- Sealed housing on a crawler's lid for the cross shaft that raises its camera. 150 a year; works under foul water.
- Datum: middle of the shaft; x along it, y along the crawler, z up.
- Lid face at z −15, with a sealing cord on a 54 (x) by 65 (y) mm rectangle; four M4 screws come up at (±18, ±17).
- Each side: bearing 21 x 5 at x 33 to 38, seal 22 x 7 at 38 to 45.
- Worm wheel 58.4 diameter, 12 wide, hub 26 x 22, enters from below. A 17 mm spacer lies beside it.
- Links swing from x 55.8 outward. Each hits an 8 x 30 pin at y −1.6, z 26.5, reaching x 61, with 0.83 kN, or 1.66 kN if one takes all.
- A 10 mm bar joins the links 50 mm from the shaft, with the 12 mm eyes of two gas springs on it at x ±28 to ±34. It swings over the front top edge (−y), from 8 to 62° above level.
- A lifting eye on top, 68 x 22 with M6 screws at x ±25, y −8, pulls up with 500 N.

I mill it from one 6061-T6 block, 90 x 70 x 49 mm, so no joint but the lid's needs sealing. Each side is bored in steps: 22 for the seal, 21 for the bearing, then 19, which stops the bearing and still passes the spacer.

The wheel needs 29.2 mm of radius. The top edges are bevelled by 11, so that the gas springs' eyes, which sweep in to 44 mm from the shaft, pass 2.1 mm clear; a square edge would reach 48.8 mm. A plain pocket 60 long and up to z 30 would break out through the bevels. So the pocket is stepped: 60 long up to z 23, then 42 long up to z 30. That leaves 3.5 mm at the nearest corner and at least 0.8 mm round the wheel.

The stop pins sit 14 mm deep. With 1.66 kN acting 13.3 mm outside the face, the hole's edge sees about 145 MPa, within the alloy's yield of some 275. All threads are blind, 11.5 deep for M4 and 13.5 for M6, so no screw opens a way in for water.

The part in build123d (millimetres):

```python
"""Lift hood."""

import math
from functools import cache
from build123d import *

PITCH = {1.6: 0.35, 2: 0.4, 2.5: 0.45, 3: 0.5, 4: 0.7, 5: 0.8, 6: 1, 8: 1.25}
LEAD_IN = 0.5
RING_PRESS = 0.015
PIN_PRESS = 0.03
HULL_W = 90
HULL_TOP = 76
SIDE = HULL_W / 2
LID_T = 6
LID_TOP = HULL_TOP + LID_T
LINK_W = 14
LIFT_RANGE = (8, 62)
LIFT_Z = 97
LIFT_BEARING = (12, 21, 5)
LIFT_SEAL = (12, 22, 7)
LIFT_SEAT = SIDE - LIFT_SEAL[2] - LIFT_BEARING[2]
HOOD_HALF, HOOD_TOP, HOOD_BEVEL = 35, 34, 11
HOOD_BORE, HOOD_ROOMS = 19, [(60, 23), (42, 30)]  # length, and z of the top, of each step of the room for the worm wheel
HOOD_SCREWS = [(x, y) for x in (-18, 18) for y in (-17, 17)]
PAD_EYE_Y = -8
PAD_EYE_SCREWS = [(-25, 0), (25, 0)]
STOP_PIN = (8, 30)
STOP_R = 26.5
STOP_DEPTH = 14
STOP_ANGLE = LIFT_RANGE[1] + math.degrees(math.asin((LINK_W + STOP_PIN[0]) / 2 / STOP_R))
X, Y, Z = Vector(1, 0, 0), Vector(0, 1, 0), Vector(0, 0, 1)


def facing(at, way, x=None):
    """The place at a point whose z axis points along way."""
    return Location(Plane(origin=at, z_dir=way, x_dir=x or (Y if abs(Vector(way).X) > 0.9 else X)))


def polar(r, degrees):
    return r * math.cos(math.radians(degrees)), r * math.sin(math.radians(degrees))


def cut_round(*points):
    """Cuts a stepped hole through (diameter, depth) points at each current location."""
    tool = Solid.revolve(Face(Wire.make_polygon([(d / 2, 0, -z) for d, z in [(0, points[0][1]), *points, (0, points[-1][1])][: None if points[-1][0] else -1]])), 360, Axis.Z)
    add(tool, mode=Mode.SUBTRACT)


def hole(d, depth):
    cut_round((d, 0), (d, depth))


def tight(bearing):
    return bearing[1] - RING_PRESS


def seat(d, depth, lead=LEAD_IN):
    cut_round((d + 2 * lead, 0), (d, lead), (d, depth))


def tapped(m, depth):
    """A blind thread, its tapping drill two pitches deeper, and the drill's point."""
    core, end = round(m - PITCH[m], 2), depth + 2 * PITCH[m]
    cut_round((m, 0), (m, depth), (core, depth), (core, end), (0, end + 0.182 * core))


STOP_PIN_AT = polar(STOP_R, 180 - STOP_ANGLE)


@cache
def make_lift_hood():
    """Carries the lift shaft on the lid; its origin lies on that shaft."""
    base = LID_TOP - LIFT_Z
    with BuildPart() as hood:
        with BuildSketch(Plane.YZ):
            half = [(HOOD_HALF, base), (HOOD_HALF, HOOD_TOP - HOOD_BEVEL), (HOOD_HALF - HOOD_BEVEL, HOOD_TOP)]
            Polygon(*half, *[(-y, z) for y, z in half[::-1]], align=None)
        extrude(amount=SIDE, both=True)
        for length, top in HOOD_ROOMS:
            with BuildSketch(Plane.XY.offset(base)):
                RectangleRounded(24, length, 5.5)
            extrude(amount=top - base, mode=Mode.SUBTRACT)
        with Locations(*[facing((s * SIDE, 0, 0), s * X) for s in (1, -1)]):
            seat(LIFT_SEAL[1], LIFT_SEAL[2])
            hole(tight(LIFT_BEARING), SIDE - LIFT_SEAT)
            hole(HOOD_BORE, SIDE)
        with Locations(*[facing((x, y, base), -Z) for x, y in HOOD_SCREWS]):
            tapped(4, 11.5)
        with Locations(*[facing((s * SIDE, *STOP_PIN_AT), s * X) for s in (1, -1)]):
            seat(STOP_PIN[0] - PIN_PRESS, STOP_DEPTH + 1, 0.3)
        with Locations(*[(x, PAD_EYE_Y + y, HOOD_TOP) for x, y in PAD_EYE_SCREWS]):
            tapped(6, 13.5)
    return hood.part


result = make_lift_hood()
```
